- Carries the idler gear between motor and reducer in a robot's wrist. The stud stands still and the gear turns on a ball bearing.
- Datum: the face of a 12 mm mild steel plate, with an M10 thread through it on the gear's axis.
- Bearing: 20 x 47 x 14 mm. Its inner ring lies from 14 to 28 mm above the datum, and its flat face ends at about 28 mm diameter.
- A washer, 10.5 x 25 x 2 mm, lies on top of the ring.
- The gear's teeth lie from 12 to 30 mm above the datum. Its opening toward the plate is 42 mm wide.
- Load: 20 N m peak at a pinion of 30 mm pitch radius gives 667 N at each of two opposite meshes. Both push the same way: 1.33 kN across the stud, 21 mm above the datum, in either direction.
- The axis may be off by 0.25 mm.
- Runs in gear oil. 300 needed a year.

A single M10 screw through the middle can clamp the stud to the plate, so it becomes a turned sleeve, 28 mm long. Its 10.2 mm bore lets the screw centre it within 0.25 mm, and the plate needs no extra seat.

The foot is 26 mm across. That backs the bearing's inner ring, passes the gear's 42 mm opening with 8 mm all round, and spreads the clamping force. The load tips the stud with 1.33 kN x 21 mm = 28 N m. A preload of 20 kN keeps the foot shut up to 20,000 x (26² + 10.2²) / (8 x 26) = 75 N m. Above 14 mm the stud steps down to 20 mm for the bearing and ends level with it, under the washer.

The thin part has 232 mm² of section. A fully tightened class 12.9 screw, at about 50 kN, would put 215 MPa on it. That is too near the yield of mild steel, so I take 42CrMo4. In oil it needs no coating.

The part in CadQuery (millimetres):

```python
"""Idler stud. z = 0 is where the gear's teeth begin, 12 mm above the plate's face; the foot stands on the plate at z = -12."""

import cadquery as cq

BEARING_BORE = 20
BEARING_WIDTH = 14
GEAR_FACE = 172
GEAR_PLANE = 184

foot, top = GEAR_FACE - GEAR_PLANE, BEARING_WIDTH + 2
lead_in = 0.5

stud = (
    cq.Workplane("XY", origin=(0, 0, foot))
    .circle(26 / 2)
    .extrude(2 - foot)
    .edges("%CIRCLE")
    .chamfer(lead_in)
    .faces(">Z")
    .workplane()
    .circle(BEARING_BORE / 2)
    .extrude(top - 2)
    .faces(">Z")
    .edges()
    .chamfer(lead_in)
    .faces(">Z")
    .workplane()
    .hole(10.2)
    .edges("%CIRCLE")
    .edges(cq.selectors.RadiusNthSelector(0))
    .chamfer(lead_in)
)

result = stud
```
